- Keeps a tether spool on its spindle, on the outside of a robot. Spools are changed on the spot, by hand, in gloves.
- Spindle: bare aluminium 7075-T6, 28 mm in diameter up to a flat end face, which is the datum. An M12 stud goes on from there to 24 mm, but its full thread begins only 2.7 mm past the face.
- Spool: bore 28 mm, its outer side level with the datum. A flat on the spindle drives it, so the part passes on no torque.
- Side loads from the tether are about 40 N.
- Rain, mud and hosing.
- 6 needed each year.

The spool must not slip off over the 28 mm spindle, so the nut's face is 40 mm across and covers 6 mm of the spool all round its bore.

The stud has no full thread for its first 2.7 mm. A recess 14 mm wide and 3 mm deep passes over that stretch, so the nut tightens squarely on the spindle's end face and doesn't jam on the run-out. Behind it are 9 mm of M12 thread, ample for 40 N.

The rim is 44 mm across and 9 mm wide, room enough for a gloved hand, but a wet or muddy glove slips on a smooth rim. So it has six notches 1.8 mm deep, milled along it with a 10 mm cutter centred on a 50.4 mm circle; the cutter passes 0.2 mm outside the 40 mm face and leaves it whole. All the rest is round, so it is turned from 6061 bar in two chuckings and tapped. Aluminium stands the rain without plating, but bare aluminium threads gall on each other, the sooner with grit between them, so the stud is wiped clean and greased at each change of spool.

CAD program (OpenSCAD, mm):

```openscad
// Reel nut.

$fn = 96;

bore = 12;
face = 40;
rim = 44;
height = 12;
notches = 6;
notch_r = 5;
notch_circle = 50.4;

function unit(v) = v / norm(v);

// Revolves a section about z. Its corners are [diameter, z] or [diameter, z, chamfer].
module turned(corners) {
    points = [for (c = corners) [c[0] / 2, c[1]]];
    n = len(points);
    outline = [
        for (k = [0 : n - 1])
            let (
                p = points[k],
                before = points[(k + n - 1) % n],
                after = points[(k + 1) % n],
                chamfer = corners[k][2]
            )
            each len(corners[k]) > 2
                ? [p + unit(before - p) * chamfer, p + unit(after - p) * chamfer]
                : [p]
    ];
    rotate_extrude() polygon(outline);
}

difference() {
    turned([
        [bore, 3], [14, 3], [14, 0], [face, 0, 0.5],
        [face, 3], [rim, 3, 0.5], [rim, height, 1], [bore, height]
    ]);

    // notches for a gloved hand, just clear of the 40 mm face
    for (i = [0 : notches - 1])
        rotate(i * 360 / notches)
            translate([notch_circle / 2, 0, 0])
                cylinder(r = notch_r, h = 30, center = true);
}
```
